We need the clockwise lift propeller (seen from above) for a drone's fixed rotors, 100 a year. It turns inside a shroud of 208 mm bore. Hover takes 13.9 N; full power is 22 N upward at 13,900 rpm and 0.38 N m.

Heights are from the motor's seat, a 14 mm face:

- M5 stud, threaded from 2.5 to 9.5 mm up.
- Two 2 mm drive pins, 3 mm high, on opposite sides at 5 mm radius.
- Lock nut, 5 mm high with an 11.8 mm flange.
- A 26 mm cap is stuck over the nut and needs a flat face.
- The motor's collar, 55 mm across, lies 3 mm below the seat.

Shroud and motor flex a little, so the tips must keep clear. Expect rain and grit.

At 13,900 rpm a tip at 101 mm radius moves at 147 m/s. For a blade of nearly even section that pulls the root with about ρv²/2 = 15 MPa, on top of bending at every turn. I choose moulded PA6-GF30 for strength and a smooth, repeatable blade. One hundred a year is few for a mould, and I accept that cost here. The bore is reamed to 5.05 mm, so that the propeller runs true.

A radius of 101 mm leaves 3 mm to the shroud. There are two blades, widening from 18 mm at the root to 26 at a square tip. Pitch falls from 25 degrees at 40% of the radius to 15 at the tip, because the faster outer blade meets the air at a flatter angle.

The hub is 4 mm thick, so the nut is fully threaded with 0.5 mm of stud to spare. Both its faces are flat across 21.6 mm for the cap. The pins carry the torque, 38 N each.

The part in CadQuery (millimetres):

```python
"""Pod propeller B."""

import math
import cadquery as cq

SIDES = (-1, 1)
WING_FOIL = [(0, 0), (0.02, 0.36), (0.08, 0.7), (0.2, 0.95), (0.35, 1), (0.55, 0.88), (0.78, 0.5), (1, 0.05)]  # part of the chord, of the half thickness
POD_BORE = 104
DRIVE_PIN_R = 5
PROP_HUB = 4
TIP_GAP = 3
BLADE_ROOT, BLADE_TIP, BLADE_CAMBER, BLADE_EDGE, TIP_TRIM = 18, 26, 0.04, 0.8, 0.5  # chords, camber as a part of the chord, trailing edge, what the tip circle cuts off
BLADE_PITCH = [(0, 0), (0.13, 2), (0.25, 17), (0.4, 25), (0.55, 23), (0.7, 20), (0.85, 17.5), (1, 15)]
CAP_D = 26
PROP_BORE = 5.05


def blade_section(plane, part, pitch, hand):
    """A cambered aerofoil about its centre of mass; its nose is at +x on a blade of the right hand."""
    chord, thick = BLADE_ROOT + (BLADE_TIP - BLADE_ROOT) * part ** 2, PROP_HUB - 0.4 - 1.6 * part
    camber = BLADE_CAMBER * chord * min(1, 4 * part)
    faces = [[(hand * chord * (0.42 - u), camber * (4 * u * (1 - u) - 0.7) + way * (v * thick + u ** 3 * (BLADE_EDGE - v * thick)) / 2) for u, v in WING_FOIL] for way in SIDES]
    steps = [way * math.sqrt(u) for way in SIDES for u, v in WING_FOIL[::way]]
    return (
        plane.transformed(rotate=(0, 0, hand * pitch))
        .spline(faces[0][:0:-1] + faces[1], parameters=sorted(set(steps)))
        .close()
        .val()
    )


radius = POD_BORE - TIP_GAP
hand = -1

sections = [
    blade_section(cq.Workplane("YZ", origin=(part * (radius + TIP_TRIM), 0, PROP_HUB / 2)), part, pitch, hand)
    for part, pitch in BLADE_PITCH
]
blade = cq.Workplane(obj=cq.Solid.makeLoft(sections))

tip_circle = cq.Workplane("XY").cylinder(40, radius).rotate((0, 0, 0), (0, 0, 1), 90)
holes = (
    cq.Workplane("XY")
    .circle(PROP_BORE / 2)
    .polarArray(DRIVE_PIN_R, 0, 360, 2)
    .circle(1.05)
    .extrude(PROP_HUB)
)

prop = (
    cq.Workplane("XY")
    .circle(0.6 * BLADE_ROOT)
    .extrude(PROP_HUB)
    .union(blade)
    .union(blade.rotate((0, 0, 0), (0, 0, 1), 180))
    .intersect(tip_circle)
)
for z in (-1.5, PROP_HUB + 1.5):  # room for the cap on either face
    prop = prop.cut(cq.Workplane("XY", origin=(0, 0, z)).cylinder(3, CAP_D / 2 + 0.5))

result = prop.cut(holes)
```
